- Carries the upright axis' motor on top of a router's tool slide and travels with it. 20 a year. Datum: the motor's axis; forward and right positive, mm.
- Motor: NEMA 34, 86 square, 1.75 kg, shaft down; pilot 73, four M5 screws on a 69.6 square, up to 3.4 N m. The screw's bearing below takes all thrust and is set to the motor's shaft.
- Slide plate: 6 thick, centred 30 forward, with two tabs 20 wide at ±62. Between them its top edge has a notch 82 wide and 34 deep, which clears the motor's front screws and nuts.
- Two gussets weld on below at ±60, reaching 69 forward.
- On the right: the motor's lead with its plug, through a grommet for a 20 hole, at (62, 7), and the spindle's socket, 16 thread, at (65, -26).
- On the left: M5 screws for a conduit clip at (-70, -12) and an earth terminal at (-56, 10).

The motor weighs 17 N and its thrust goes elsewhere, so 6 mm S235, laser-cut and welded to the slide plate, is ample. At 6 mm it also takes the two M5 threads.

The size follows from what sits on it. The width of 164 mm leaves room beside the 86 mm motor for the grommet and socket on one side and the clip and earth on the other. To the rear it ends 46 mm from the axis, 3 mm past the motor; forward it goes to the gussets' ends at 69 mm.

The pilot's bore is 73.4 mm and the screw holes are 6 mm. A tight fit would gain nothing, because the bearing is set to the shaft afterwards. Two slots of 20.2 x 6.2 mm take the slide plate's tabs and locate the shelf for welding. A 20 mm hole takes the grommet and a 16.4 mm hole the socket.

The part in CadQuery (millimetres):

```python
"""Motor shelf. The motor's axis is at (0, -74), forward is -y, and the underside lies at z = 0."""

import cadquery as cq

PLATE = 6
TAB_PLAY = 0.2


def grid(xs, ys):
    return [(x, y) for x in xs for y in ys]


def pair(middle, apart):
    return (middle - apart / 2, middle + apart / 2)


def square(apart, x=0, y=0):
    return grid(pair(x, apart), pair(y, apart))


RAIL_HEIGHT = 27
BLOCK_CENTRE = 23
MOTOR_HOLES = 69.6
MOTOR_PILOT = 73
SPINDLE_HOLE = 16.4
BIG_GROMMET_HOLE = 20
CLIP_REACH = 20
Y_AXIS_Y = -22
CARRIAGE_Y = Y_AXIS_Y - BLOCK_CENTRE
CARRIAGE_W = 164
Z_AXIS_Y = CARRIAGE_Y - PLATE - BLOCK_CENTRE
Z_PLATE_Y = Z_AXIS_Y - RAIL_HEIGHT
Z_PLATE_W = CARRIAGE_W
SHELF_FRONT, SHELF_REAR, SHELF_TAB_X, SHELF_TAB = -143, -28, 62, 20
SHELF_LEAD_HOLE, SHELF_SOCKET, SHELF_CLIP, SHELF_EARTH = (62, -81), (65, -48), (-70, -42), (-56, -84)
SHELF_TAPS = {5: [(SHELF_CLIP[0], SHELF_CLIP[1] - CLIP_REACH), SHELF_EARTH]}

part = (
    cq.Workplane("XY", origin=(0, SHELF_FRONT, 0))
    .box(Z_PLATE_W, SHELF_REAR - SHELF_FRONT, PLATE, centered=(True, False, False))
    .edges("|Z")
    .fillet(2)
    .faces(">Z")
    .workplane(origin=(0, 0, 0))
    .pushPoints(grid(pair(0, 2 * SHELF_TAB_X), [Z_PLATE_Y - PLATE / 2]))
    .rect(SHELF_TAB + TAB_PLAY, PLATE + TAB_PLAY)
    .cutThruAll()
    .pushPoints([(0, Z_AXIS_Y)])
    .hole(MOTOR_PILOT + 0.4)  # NEMA 34 pilot and hole square
    .pushPoints(square(MOTOR_HOLES, 0, Z_AXIS_Y))
    .hole(PLATE)
    .pushPoints([SHELF_LEAD_HOLE])
    .hole(BIG_GROMMET_HOLE)  # passes the motor's plug
    .pushPoints([SHELF_SOCKET])
    .hole(SPINDLE_HOLE)
)
for size, points in SHELF_TAPS.items():
    part = part.pushPoints(points).hole(size)

result = part
```
